- Guides the ring that brakes a mower's blade, and keeps it from turning. Two posts stand opposite each other, 125 mm from the crankshaft's axis, and hang from the deck. 400 a year.
- Datum: the deck's underside; sizes downward. The deck is 2.5 mm sheet, with a 6.6 mm hole.
- The ring is 5 mm thick. Released, it lies from 56.5 to 61.5 mm; braking moves it 3.7 mm down.
- A return spring round the post, 13.6 mm inside, pushes the ring up. It is 16 mm long when released and needs a seat below.
- A cover's floor lies 83.5 mm down; nothing may touch it.
- Braking torque on the ring: 35 N m.
- Dust from linings, some damp.

The spring's seat fixes the length: 61.5 + 16 = 77.5 mm. That leaves 6 mm above the cover for a washer and a low screw head.

Each post takes 35 / 0.25 = 140 N from the ring. Acting up to 63 mm below the deck, that is 8.8 N m. A 12 mm bar, less its thread, sees about 55 MPa. Strength would allow less, but 12 mm fills the spring with 0.8 mm to spare all round and gives the post a broader foot on thin sheet. The foot's edge turns the 8.8 N m into about 1.6 kN on its screw, which an M6 holds.

The bar is C45, bright as bought, so its surface is already a good slide. It is faced, chamfered and tapped M6, 16 mm deep, at both ends: one thread for the deck, one for the spring's washer. Zinc keeps it from rusting fast to the ring.

CAD program (CadQuery, mm):

```python
"""Brake post, upright as it hangs: z = 0 is its lower end, and its top, at z = 77.5, meets the deck's underside.
DECK_Z, DECK_UNDER and BRAKE_POST_Z are heights above the ground."""

import cadquery as cq

CUT = 70
LEAD = 0.5                        # lead-in chamfer of turned pieces
PITCH = {3: 0.5, 4: 0.7, 5: 0.8, 6: 1, 8: 1.25, 10: 1.5, 12: 1.75}                  # ISO 261
DECK_Z = CUT + 115
DECK_T = 2.5
DECK_UNDER = DECK_Z - DECK_T
BRAKE_POST_D = 12
BRAKE_POST_Z = 105


def tapped(size, depth):
    """A blind thread below z = 0, with its tap drill three pitches deeper."""
    core, end = (size - PITCH[size]) / 2, depth + 3 * PITCH[size]
    return (
        cq.Workplane("XZ")
        .polyline([(0, 0), (size / 2, 0), (size / 2, -depth), (core, -depth), (core, -end), (0, -end - 0.6 * core)])
        .close()
        .revolve(360, (0, 0), (0, 1))
    )


length = DECK_UNDER - BRAKE_POST_Z

pillar = (
    cq.Workplane("XY")
    .circle(BRAKE_POST_D / 2)
    .extrude(length)
    .faces("|Z")
    .edges()
    .chamfer(LEAD)
    .cut(tapped(6, 16).translate((0, 0, length)))               # upper end
    .cut(tapped(6, 16).rotate((0, 0, 0), (1, 0, 0), 180))       # lower end
)

result = pillar
```
